Design the left half of a delivery vehicle's outer skin. Datum: floor, midway between the axles; x left, y rearward, z up. A right half meets it at x = 0.

Tyres of 526 diameter turn at y ±800, z 263, reach x 514 and rise 40 at full bump. The locker face spans y -751 to 924, z 692 to 1,255, and needs a 7 mm sealed gap. A battery hatch, 440 × 300, centres on y 0, z 430. A lidar foot, 55 × 35, passes at y -998, z 1,018, and its leads ahead of it at y -1,046. The front cover needs an opening from z 433 to 1,287, 426 out; the rear one, z 480 to 1,080, 300 out. On this half the front cover's screws sit at x/z 110/405, 330/405, 448/640, 446/880, 444/1,120, 250/1,315 and 90/1,315; the rear one's at x 314, z 540, 700, 860 and 1,020, and at x 80 and 240, z 466 and 1,094.

Six 22 mm sensors sit at y ±255, z 380, and at x 100 and 300: z 288 in the nose, 330 in the tail. A scanner's cable passes the nose at x 16, z 272. Frame hoops reach x 475, z 1,388. Bumper bars start at y -1,353 and 1,339.

Sun, rain, -10 to 40 °C. 100 a year.

At 100 a year a forming tool pays, and a press tool doesn't. I vacuum form the half from 11 mm ABS sheet to a nominal 6 mm wall, rout the openings and paint it.

It draws sideways, so nose, roof and tail have 1.5° of draft. The sides are flat at x 490, clear of the hoops. Flares reach x 530 to cover the tyres and curve in below the axles, which a sideways draw allows. The shell runs from y -1,303 to 1,272, inside the bumper bars, and from z 170 to 1,480.

The arches have a radius of 310, 47 more than the tyre, which leaves 7 at full bump. The locker opening is 1,689 × 577, which leaves the 7 mm gap. The hatch has 0.5 mm all round, the lidar foot and its leads a 92 × 43 window, and the scanner's cable a 16 mm hole. Fifteen 9.5 mm holes take expanding nuts for the covers. The edge stops 1 mm short of the middle, so filler takes up the halves' tolerance.

CAD program (CadQuery, mm):

```python
"""Left shell."""

import math
import cadquery as cq

AXLE_Y = 800
AXLE_Z = 263
HALF_W, SILL_Z, WALL, DRAFT = 490, 170, 6, 1.5
SKIN_FOOT, SKIN_SECTIONS, SKIRT_Z, SKIRT_DRAFT = 120, 24, 136, 3  # the formed skirt, which is trimmed off at the sill
SEAM = 2  # the skin is bonded from two halves; the filled gap between them takes up their tolerance
SKIN = [
    (-1303, 120, -1075, 120, 3.3), (-1303, 260, -1077, 260, 3.3), (-1302, 410, -1076, 410, 3.3), (-1298, 570, -1070, 560, 3.3),
    (-1283, 740, -1055, 715, 3.25), (-1250, 905, -1025, 865, 3.2), (-1198, 1065, -982, 1005, 3.15), (-1122, 1213, -922, 1125, 3.1),
    (-1010, 1346, -845, 1210, 3), (-868, 1438, -750, 1258, 3.2), (-700, 1475, -635, 1272, 3.45), (-530, 1480, -505, 1274, 3.55),
    *[(y, 1480, y, 1274, 3.55) for y in range(-355, 521, 175)],
    (695, 1480, 688, 1274, 3.6), (870, 1476, 836, 1275, 3.7), (1035, 1443, 953, 1268, 3.85), (1150, 1338, 1027, 1218, 3.9),
    (1200, 1178, 1062, 1112, 3.9), (1232, 1005, 1092, 970, 3.9), (1253, 830, 1115, 810, 3.9), (1265, 650, 1128, 640, 3.9),
    (1271, 470, 1135, 465, 3.9), (1272, 295, 1137, 295, 3.9), (1272, 120, 1137, 120, 3.9),
]
ARCH_R, LIP_R, FLARE_R, LIP_X, LIP_ROUND, FLARE_BLEND = 310, 328, 367, 530, 42, 60
TUCK_R = 185  # below the axles the flares curve in toward the sill
DOME_Z = (385, 1335)
DOME_HALF_W = (474, 461)
DOME_CORNERS = (120, 190)
DOME_LAP = 48
BOND, CROWN = 1.6, 20  # gap under the dome and the covers; width over which they round the centre line
DOME_SCREWS = [(110, 405), (330, 405), (448, 640), (446, 880), (444, 1120), (250, 1315), (90, 1315)]  # x, z of the front cover's screws
WELL_NUT_D = 9.5
SONAR_D, SONAR_XS, NOSE_SONAR_Z, TAIL_SONAR_Z, SIDE_SONAR_Y, SIDE_SONAR_Z = 22, (100, 300), 288, 330, 255, 380
HATCH = (440, 300)
HATCH_Z = 430
COVER = (660, 660)
COVER_Z = 780
COVER_LAP = 30
COVER_SCREWS = [(u, COVER_Z + v) for edge in (-314, 314) for along in (-240, -80, 80, 240) for u, v in ((edge, along), (along, edge))]
SCANNER_WIRE = (16, 272)
SURROUND_YS = (-751, 924)
SURROUND_ZS = (692, 1255)
SURROUND_GAP = 7
LIDAR_Z = 1012
BEAM_T = 12
BEAM_FOOT = (20, 55, 35)
FOOT_Z = LIDAR_Z - BEAM_T + BEAM_FOOT[2] / 2
ARM_WINDOW = (92, 43)
ARM_WINDOW_Y = -1013


def bore(d, span, point, normal):
    """Round cutter along the normal, between two heights over the point."""
    return cq.Solid.makeCylinder(d / 2, span[1] - span[0], point + normal * span[0], normal)


def rounded_plate(plane, origin, size, radius):
    section = cq.Sketch().rect(size[0], size[1]).vertices().fillet(radius)
    return cq.Workplane(plane, origin=origin).placeSketch(section)


def skin_point(row, turn, crown):
    yc, zc, ys, zs, full = row
    reach = (abs(math.sin(turn)) ** full + abs(math.cos(turn)) ** full) ** (-1 / full)
    x = HALF_W * reach * math.sin(turn)
    lean = math.tan(math.radians(DRAFT)) * math.hypot(x, crown) / math.hypot(yc - ys, zc - zs)
    out = reach * math.cos(turn) * (1 - lean)
    return cq.Vector(x, ys + (yc - ys) * out, zs + (zc - zs) * out)


def even_turns(count):
    """Angles from the centre line to the flat side that lie evenly along the skin; one more, close to the side, leads the skin into it at a tangent."""
    fine = [k * math.pi / 1000 for k in range(501)]
    points = [skin_point(SKIN[len(SKIN) // 2], turn, 0) for turn in fine]
    run = [0]
    for a, b in zip(points, points[1:]):
        run.append(run[-1] + (b - a).Length)
    targets = [run[-1] * k / count for k in (*range(count), count - 0.2)]
    return [fine[sum(length <= target for length in run) - 1] for target in targets] + [math.pi / 2]


def skin(out=0, crown=0):
    """The body, grown by out: its left half, or with a crown the whole of it."""
    wires, steps, turns = [], list(range(len(SKIN))), even_turns(SKIN_SECTIONS)
    for turn in [-t for t in turns[:0:-1] if crown] + turns:
        line = cq.Edge.makeSpline([skin_point(row, turn, crown) for row in SKIN], parameters=steps)
        points = []
        for step, row in zip(steps, SKIN):
            across = skin_point(row, turn + 1e-4, crown) - skin_point(row, turn - 1e-4, crown)
            normal = across.cross(line.tangentAt(step, mode="parameter")).normalized()
            points.append(skin_point(row, turn, crown) + normal * out)
        points[0], points[-1] = (cq.Vector(p.x, p.y, SKIN_FOOT) for p in (points[0], points[-1]))
        wires.append(cq.Wire.assembleEdges([cq.Edge.makeSpline(points, parameters=steps), cq.Edge.makeLine(points[-1], points[0])]))
    return cq.Solid.makeLoft(wires)


def on_skin(body, x, z, end):
    """Point and outward normal of the nose (end -1) or tail (end 1)."""
    face = max((f for f in body.Faces() if f.geomType() != "PLANE"), key=lambda f: f.Area())
    chord = cq.Edge.makeLine(cq.Vector(x, -1400, z), cq.Vector(x, 1400, z)).intersect(body)
    point = max((vertex.Center() for vertex in chord.Vertices()), key=lambda p: p.y * end)
    normal = face.normalAt(point)
    return point, normal * math.copysign(1, normal.y * end)


def flare(out):
    slope, root_x = (FLARE_R - LIP_R) / (LIP_X - HALF_W), HALF_W - 30
    edge = LIP_R + out * (math.hypot(1, slope) - slope)
    lip_x = LIP_X + out
    turn = math.atan2(1, slope)
    trim = (LIP_ROUND + out) * math.tan(turn / 2)
    upper = (
        cq.Workplane("XY")
        .moveTo(root_x, 0)
        .lineTo(lip_x, 0)
        .lineTo(lip_x, edge - trim)
        .tangentArcPoint((lip_x - trim * math.sin(turn), edge + trim * math.cos(turn)), relative=False)
        .lineTo(root_x, edge + slope * (lip_x - root_x))
        .close()
        .revolve(180, (0, 0, 0), (1, 0, 0))
        .clean()
    )
    tuck_x = LIP_X - TUCK_R
    tucks = [cq.Solid.revolve(face, 60, cq.Vector(tuck_x, 0, 0), cq.Vector(tuck_x, 1, 0)) for face in upper.faces("<Z").vals()]
    return upper.val().fuse(*tucks).clean()


def half_body(out=0):
    flares = [flare(out).moved(cq.Location((0, end * AXLE_Y, AXLE_Z))) for end in (-1, 1)]

    def at_root(point):
        return point.x < HALF_W + out + 0.01 and flares[point.y > 0].distance(cq.Vertex.makeVertex(*point.toTuple())) < 0.01

    below = (
        cq.Workplane("XY")
        .rect(4000, 4000)
        .extrude(-400)
        .rotate((0, 0, 0), (0, 1, 0), -SKIRT_DRAFT)
        .translate((0, 0, SKIRT_Z))
    )
    body = cq.Workplane(obj=skin(out).fuse(*flares).clean()).cut(below)
    hem = body.faces("<Z").edges().vals()
    roots = [
        edge for edge in body.edges().vals()
        if not any(edge.isSame(other) for other in hem) and all(at_root(edge.positionAt(t)) for t in (0, 0.5, 1))
    ]
    return body.newObject(roots).fillet(FLARE_BLEND - out)


def shell_blank():
    left = cq.Workplane("XY").box(600, 3000, 1400, centered=(False, True, False)).translate((SEAM / 2, 0, SILL_Z))
    return half_body().intersect(left).cut(half_body(-WALL))


def dome_outline(inset=0):
    (low, high), (wide, narrow) = DOME_Z, DOME_HALF_W
    corners = [(inset - wide, low + inset), (wide - inset, low + inset), (narrow - inset, high - inset), (inset - narrow, high - inset)]
    outline = (
        cq.Sketch()
        .polygon([*corners, corners[0]])
        .vertices("<Y")
        .fillet(DOME_CORNERS[0] - inset)
        .reset()
        .vertices(">Y")
        .fillet(DOME_CORNERS[1] - inset)
        .reset()
    )
    return cq.Workplane("XZ").placeSketch(outline)


def cover_outline(inset=0):
    return rounded_plate("XZ", (0, 0, COVER_Z), [size - 2 * inset for size in COVER], 70 - inset)


def arm_window():
    return rounded_plate("YZ", (0, ARM_WINDOW_Y, FOOT_Z), ARM_WINDOW, 6)


def locker_opening():
    middle = (0, sum(SURROUND_YS) / 2, sum(SURROUND_ZS) / 2)
    return rounded_plate("YZ", middle, [high - low + 2 * SURROUND_GAP for low, high in (SURROUND_YS, SURROUND_ZS)], 6)


def side_openings():
    arches = (
        cq.Workplane("YZ")
        .pushPoints([(-AXLE_Y, AXLE_Z - 50), (AXLE_Y, AXLE_Z - 50)])
        .slot2D(100 + 2 * ARCH_R, 2 * ARCH_R, 90)
    )
    return {
        "wheel arches": arches,
        "locker opening": locker_opening(),
        "lidar mount": arm_window(),
        "battery hatch": rounded_plate("YZ", (0, 0, HATCH_Z), [size + 1 for size in HATCH], 8.5),
    }


def sonar_bores():
    spots = [(cq.Vector(HALF_W, y, SIDE_SONAR_Z), cq.Vector(1, 0, 0)) for y in (-SIDE_SONAR_Y, SIDE_SONAR_Y)]
    body = skin()
    for end, z in ((-1, NOSE_SONAR_Z), (1, TAIL_SONAR_Z)):
        spots += [on_skin(body, x, z, end) for x in SONAR_XS]
    return [bore(SONAR_D, (-12, 2), point, normal) for point, normal in spots]


def well_nut_bores():
    """From the inner face of the dome (end -1) and of the rear cover (end 1)."""
    body = skin(BOND, CROWN)
    spots = [on_skin(body, x, z, end) for end, screws in ((-1, DOME_SCREWS), (1, COVER_SCREWS)) for x, z in screws if x > 0]
    return [bore(WELL_NUT_D, (-12, 0), point, normal) for point, normal in spots]


def make_shell():
    part = shell_blank()
    for opening in side_openings().values():
        part = part.cut(opening.extrude(LIP_X + 10))
    part = part.cut(cq.Workplane("XZ").center(*SCANNER_WIRE).circle(16 / 2).extrude(1400))
    part = part.cut(dome_outline(DOME_LAP).extrude(1400))
    part = part.cut(cover_outline(COVER_LAP).extrude(-1400))
    for cutter in sonar_bores() + well_nut_bores():
        part = part.cut(cq.Workplane(obj=cutter))
    return part


result = make_shell()
```
